Mains wiring for a stove's fan is joined in a small box that lies on the fan's steel tray, under the warm floor of the firebox. Design the box's lower part.

Datum: the tray's surface at the box's centre. A separate lid, 80 mm long from front to back, forms the top and the left and right sides. Its inner faces are 88 mm apart and its top is 44 mm up. Your part provides the rest and is fixed to the tray for good.

At the back enter a cord and a switch cable, each in a snap-in strain relief (hole 12 mm with flats 10.8 apart, flange 15), and loose leads in a grommet (hole 12). A fuse holder (hole 12.7, 31 mm deep behind the panel) must be reachable from the front. All snap into 1 mm sheet. Three earth leads share one M4 stud. 230 V, 25 W; 2,000 a year.

The lid already makes three sides, so a plain U is left: a floor with a front and a back wall. I use 1 mm galvanised DX51D, the thickness the snap-in parts need. It is laser cut, bent on the press brake and resistance welded to the tray, so its earth stud earths the tray too.

The U is 86 mm wide, 80 mm from front to back and 43 mm high. The lid drops over it with 1 mm to spare at the sides and top.

The three openings in the back wall are 27 mm apart, so 12 mm stays free between the strain reliefs' flanges. The flats in two of them stop cord and cable from turning. The fuse hole is in the front wall at the right. All centres are 24 mm up, well clear of the bends. Behind the fuse holder some 48 mm remains for wires.

A 4 mm hole in the floor takes a clinch stud for the earth leads.

The model, in FreeCAD:

```python
"""Junction box."""

import FreeCAD as App
import Part
from FreeCAD import Vector

SKIN = 1
JBOX = (88, 80, 45)
LEADS_Z = 24
EARTH_X = 22
FUSE_X = 27
FUSE_D = 12.7
CORD_X = -27
CABLE_X = 0
LEADS_X = 27

Y = Vector(0, 1, 0)
Z = Vector(0, 0, 1)


def block(w, d, z, h, r):
    """A block from z up to h, its bottom edges along x rounded by r."""
    solid = Part.makeBox(2 * w, 2 * d, h - z, Vector(-w, -d, z))
    edges = [
        e for e in solid.Edges
        if e.BoundBox.XLength > w and e.CenterOfMass.z < (z + h) / 2
    ]
    return solid.makeFillet(r, edges)


def hole(centre, axis, d, depth=10):
    return Part.makeCylinder(d / 2, 2 * depth, centre - axis * depth, axis)


w, d, h = JBOX[0] / 2 - SKIN, JBOX[1] / 2, JBOX[2] - 2 * SKIN

inside = block(w, d - SKIN, SKIN, h, SKIN)
box = block(w, d, 0, h, 2 * SKIN).cut(inside)

# for the strain reliefs
flats = Part.makeBox(2 * w, 20, 10.8, Vector(-w, d - 10, LEADS_Z - 10.8 / 2))
reliefs = [
    hole(Vector(x, d, LEADS_Z), Y, 12).common(flats) for x in (CORD_X, CABLE_X)
]

result = box
for tool in reliefs + [
    hole(Vector(LEADS_X, d, LEADS_Z), Y, 12),
    hole(Vector(FUSE_X, -d, LEADS_Z), Y, FUSE_D),
    hole(Vector(EARTH_X, 0, 0), Z, 4),
]:
    result = result.cut(tool)

Part.show(result)
```
